- Holds one 750 ml bottle, 98 mm across and 1 kg full, in a swing-out centrifuge rotor. 10,000 a year.
- Datum: the bucket's axis, and its pivot axis as z = 0. The pivot is 112 mm from the rotor's axis.
- Trunnions: two, 36 mm across, ends 53.5 mm from the bucket's axis with 3 mm edge radii. Fork faces at 67 mm.
- Bottle's bottom: z = -83, for 195 mm radius when swung out.
- It lifts off upward by hand and swings 90° freely.
- Cap: seal seat 107 mm across, 3 mm deep; lugs 125 mm across, 3 mm high, over a 120 mm rim. Lug gaps at 6-15°, 27-153° and 165-174° from the swing direction, repeated after 180°.
- Room about the pivot: 74 mm toward the rotor's axis, 80 mm above, 102 mm below.
- Load at 4,700 rpm: 65 kN at 1.9 kg with bottle. Target: a third of yield.
- Leaks, water, ethanol.

Nearly half of the load comes from the bucket's own mass, so the bucket is 7075-T6 aluminium. In steel the same shape would weigh nearly three times as much. It is forged, turned, milled and anodised.

The 100 mm bore leaves 1 mm round the bottle. The wall below is 2.5 mm: even the whole 65 kN over its 805 mm² gives 81 MPa, against 168 allowed. The floor is 8 mm thick and joins the wall with a 19 mm inside radius, because the wall bends there. That bending comes on top of the pull and is not in the 81 MPa; it must be worked out before the spin test. The bottle's bottom edge needs a radius of at least 18 mm to clear this corner: a sharp-edged bottle would stand 13 mm too high.

A band 132 mm across thickens the wall to 16 mm where it rests on the trunnions. Two slots 36.15 mm wide are cut into it, round at the top and open below, so the bucket lifts straight off. They leave 3.1 mm of wall behind them.

Each slot bears 33 kN on about 36 x 9 mm, or 100 MPa on average. I estimate local peaks of 230 to 260 MPa, about half of yield. The target is missed there, so a spin test must set a cycle life.

The top corner sweeps 72 mm about the pivot, toward the rotor's axis as well as above, and the bottom corner 98 mm below. Both stay inside the room given.

The model, in CadQuery:

```python
"""Bucket. About its pivot."""

import math

import cadquery as cq

TRUNNION_D = 36
TRUNNION_END = 53.5
TRUNNION_EDGE = 3
BORE_R, BUCKET_R, BAND_R, RIM_R, LUG_OUT, BUCKET_TOP, BUCKET_FLOOR, BUCKET_END, LUG_H = 50, 52.5, 66, 60, 62.5, 35, -83, -91, 3
LUG_GAPS, LUG_CUTTER, SLOT_W = [(9, 12), (30, 150), (168, 171)], 6, TRUNNION_D + 0.15


def polar(radius, angle):
    """The point (x, y) at a radius and an angle in degrees."""
    return radius * math.cos(math.radians(angle)), radius * math.sin(math.radians(angle))


def lug_gap(start, end):
    """A round-ended cutter along the outside of the rim, from angle to angle."""
    inner, outer, middle = RIM_R, RIM_R + LUG_CUTTER, (start + end) / 2
    return (
        cq.Workplane("XY", origin=(0, 0, BUCKET_TOP))
        .moveTo(*polar(inner, start))
        .threePointArc(polar(inner, middle), polar(inner, end))
        .tangentArcPoint(polar(outer, end), relative=False)
        .threePointArc(polar(outer, middle), polar(outer, start))
        .tangentArcPoint(polar(inner, start), relative=False)
        .close()
        .extrude(-LUG_H)
    )


BUCKET_OUTSIDE = [(0, BUCKET_END), (BUCKET_R, BUCKET_END), (BUCKET_R, -26), (BAND_R, 7), (BAND_R, 23), (RIM_R, 29),
                  (RIM_R, BUCKET_TOP - LUG_H), (LUG_OUT, BUCKET_TOP - LUG_H), (LUG_OUT, BUCKET_TOP)]
BUCKET_INSIDE = [(BORE_R + 3.5, BUCKET_TOP), (BORE_R + 3.5, BUCKET_TOP - 3), (BORE_R + 1, BUCKET_TOP - 3), (BORE_R, BUCKET_TOP - 4), (BORE_R, BUCKET_FLOOR), (0, BUCKET_FLOOR)]
BUCKET_FILLETS = [(BUCKET_END, 21), (-26, 30), (BUCKET_FLOOR, 19)]  # (height of the edge, radius)
SLOT_TOP, SLOT_FLOOR = (TRUNNION_D - SLOT_W) / 2, TRUNNION_END - 0.4

bucket = (
    cq.Workplane("XZ")
    .polyline(BUCKET_OUTSIDE + BUCKET_INSIDE)
    .close()
    .revolve(360, (0, 0, 0), (0, 1, 0))
)
for z, r in BUCKET_FILLETS:
    bucket = bucket.edges("%CIRCLE").filter(lambda e: abs(e.Center().z - z) < 0.01).fillet(r)

for start, end in LUG_GAPS:
    gap = lug_gap(start, end)
    bucket = bucket.cut(gap).cut(gap.rotate((0, 0, 0), (0, 0, 1), 180))

slot = (
    cq.Workplane("XZ", origin=(0, -SLOT_FLOOR, 0))
    .center(0, SLOT_TOP - 25)
    .slot2D(50 + SLOT_W, SLOT_W, 90)
    .extrude(BAND_R)
    .faces(">Y")
    .edges()
    .fillet(TRUNNION_EDGE)
)
bucket = bucket.cut(slot).cut(slot.rotate((0, 0, 0), (0, 0, 1), 180))

result = bucket
```
